Near each end of the packer's roof we need a cross member between the two top beams of the welded steel frame. Take the frame's front face as y = 0 and the floor as z = 0. The beams' inner faces are at y = 80 and y = 1,670. The beams are 160 mm high with their tops at z = 2,340, and the member's top must be flush with them. A 2 mm sheet cover lies on it and is held by M5 screws from above at y = 250, 875 and 1,500. One person fits it from above, with nobody below. A fitter may step on the middle: allow 1,000 N. The frame stands in a dry hall. Make 40 a year.

The member spans 1,590 mm and is welded at both ends, so it is a length of S235 square tube, sawn square and drilled in a jig. I take 80 × 80 × 5 mm. A fitter at mid-span gives 1,000 × 1,590 / 4 = 398 N m, or 12 N/mm² on a section modulus of 33,500 mm³, and a sag of 0.30 mm even with free ends. That is far more strength than the load asks.

The wall is what the cover needs. Nobody stands below to hold nuts, and 5 mm of steel holds six turns of an M5 thread, so three holes are tapped straight into the top face. Welding closes both ends of the tube, and the tapped holes let the hot air out. A 4 mm hole in the underside keeps the tube vented when screws or plugs fill them, and lets water drain.

The part in CadQuery (millimetres):

```python
"""End rafter. y = 0 is the frame's front face, as in the brief; z = 0 is the tube's axis, 2300 above the floor."""

import cadquery as cq

DEPTH = 1750
MID = 80
BIG_WALL = 5
POST_R = 8
SPAN = (MID, DEPTH - MID)
FASCIA_SCREW_Y = (250, DEPTH / 2, DEPTH - 250)
FASCIA_SCREW_D = 5
VENT_D = 4


def bar(size, radius):
    """A square bar over the rafter's length, with rounded corners."""
    return (
        cq.Workplane("XY", origin=(0, SPAN[0], 0))
        .box(size, SPAN[1] - SPAN[0], size, centered=(True, False, True))
        .edges("|Y")
        .fillet(radius)
    )


end_rafter = bar(MID, POST_R).cut(bar(MID - 2 * BIG_WALL, POST_R - BIG_WALL))

# Tapped holes for the fascia screws
end_rafter = (
    end_rafter.copyWorkplane(cq.Workplane("XY", origin=(0, 0, MID / 2)))
    .pushPoints([(0, y) for y in FASCIA_SCREW_Y])
    .circle(FASCIA_SCREW_D / 2)
    .cutBlind(-BIG_WALL)
)

# Lets the air out of a tube that is welded shut at both ends
end_rafter = (
    end_rafter.copyWorkplane(cq.Workplane("XY", origin=(0, DEPTH / 2, -MID / 2)))
    .circle(VENT_D / 2)
    .cutBlind(BIG_WALL)
)

result = end_rafter
```
